Two removable panels close the sides of an indoor air dryer cabinet, 2,000 a year, and let out 600 m³/h of warm air between them without admitting a 12 mm test finger; the fan and compressor stand in the lower half. Measured from the panel's vertical centreline, its outer plane and the floor, the opening runs to ±255 mm, with upright lips 20 mm inside the outer plane. At the top, ledges at height 810 run from ±255 in to ±210 and offer M5 threads at ±222, 30 mm inside; at the bottom, two M5 pegs stand at ±170, 10 mm inside, on a lip at height 54 and rise 8 mm above it, the lid's lower edge is at 815, and an earth wire needs an M5 stud.

One person should be able to hang this panel and fix it with few screws, none of them visible. It is 1 mm steel, punched, bent and powder coated.

The panel measures 508 × 756 mm, which leaves a 1 mm seam at each upright. Its upright rims are 19.5 mm deep and stop against the lips 0.5 mm past the panel's nominal place. The bottom flange has slots of 9 × 6.5 mm that drop over the pegs; their length takes up error along the cabinet.

The top flange widens to 38 mm over a length of 464 mm, so that it rests on both ledges. Two 6.5 mm holes there take the screws, under the lid, and a 5 mm hole takes the earth stud.

The grille has 25 × 22 square holes of 11.5 mm at 15 mm pitch, centred at height 268. That is 0.073 m² open, so the air leaves at about 1.1 m/s. The webs between holes are 3.5 mm, well over the sheet's thickness.

CAD program (FreeCAD, mm):

```python
"""Side panel."""

import FreeCAD as App
import Part
from FreeCAD import Vector

WIDTH, DEPTH, HEIGHT = 520, 640, 835
SKIN = 1  # panels
END = 65
RETURN = 20
LEG, LID_H, LID_GAP, SEAM = 55, 20, 4, 1
MESH, PITCH, GRILLE, GRILLE_Z = 11.5, 15, (25, 22), 268  # a 12 mm finger does not pass
INNER_Y = DEPTH / 2 - END
SIDE_TOP = HEIGHT - LID_H - LID_GAP
SIDE_RIM, SIDE_EAR, SIDE_SCREW, PEG = 16, 38, (230, 222), (250, 170)
SIDE_STOP, PEG_SLOT = RETURN - 0.5, (9, 6.5)  # a side panel's upright rims meet the lips as its slots come over the pegs
WIDE = {5: 6.5, 6: 7}  # where holes meet across bends, welds or pipes
SIDES = (1, -1)


def rounded_block(width, depth, length, radius):
    """A block along z, behind x = 0, with its two long front edges rounded."""
    block = Part.makeBox(depth, width, length, Vector(-depth, -width / 2, -length / 2))
    edges = [
        e for e in block.Edges
        if abs(e.CenterOfMass.x) < 1e-6 and abs(e.CenterOfMass.z) < 1e-6
    ]
    return block.makeFillet(radius, edges)


def channel(width, rim, t, length):
    """A web whose outer face lies on x = 0, with a flange down at each end."""
    outer = rounded_block(width, rim, length, 2 * t)
    inner = rounded_block(width - 2 * t, rim, length + 2 * t, t)
    return outer.cut(inner.translated(Vector(-t, 0, 0)))


def slot(x, y, z, length, width, height):
    """A round-ended slot along y."""
    r = width / 2
    s = length / 2 - r
    a, b = Vector(x + r, y + s, z), Vector(x - r, y + s, z)
    c, d = Vector(x - r, y - s, z), Vector(x + r, y - s, z)
    wire = Part.Wire([
        Part.Arc(a, Vector(x, y + s + r, z), b).toShape(),
        Part.LineSegment(b, c).toShape(),
        Part.Arc(c, Vector(x, y - s - r, z), d).toShape(),
        Part.LineSegment(d, a).toShape(),
    ])
    return Part.Face(wire).extrude(Vector(0, 0, height))


length = 2 * (INNER_Y - SEAM)
panel = channel(SIDE_TOP - LEG, SIDE_RIM, SKIN, length - 4 * SKIN)
panel = panel.rotated(Vector(0, 0, 0), Vector(1, 0, 0), 90)
panel = panel.fuse(channel(length, SIDE_STOP, SKIN, SIDE_TOP - LEG - 4 * SKIN))
panel = panel.translated(Vector(0, 0, (LEG + SIDE_TOP) / 2))

# rests on the ledges
ear_y = 2 * SIDE_SCREW[1] + 20
ear = Part.makeBox(
    SIDE_EAR - 2 * SKIN, ear_y, SKIN, Vector(-SIDE_EAR, -ear_y / 2, SIDE_TOP - SKIN)
)
panel = panel.fuse(ear).removeSplitter()

hole_z = SIDE_TOP - 2 * SKIN
holes = [
    Part.makeCylinder(
        WIDE[5] / 2, 2 * SKIN, Vector(SIDE_SCREW[0] - WIDTH / 2, s * SIDE_SCREW[1], hole_z)
    )
    for s in SIDES
]
holes.append(Part.makeCylinder(5 / 2, 2 * SKIN, Vector(-SIDE_EAR / 2, PEG[1], hole_z)))

holes += [slot(PEG[0] - WIDTH / 2, s * PEG[1], LEG, *PEG_SLOT, SKIN) for s in SIDES]
panel = panel.cut(Part.makeCompound(holes))

columns, rows = GRILLE
grille = Part.makeCompound([
    Part.makeBox(
        4 * SKIN,
        MESH,
        MESH,
        Vector(
            -2 * SKIN,
            (i - (columns - 1) / 2) * PITCH - MESH / 2,
            GRILLE_Z + (j - (rows - 1) / 2) * PITCH - MESH / 2,
        ),
    )
    for i in range(columns)
    for j in range(rows)
])
result = panel.cut(grille)
Part.show(result)
```
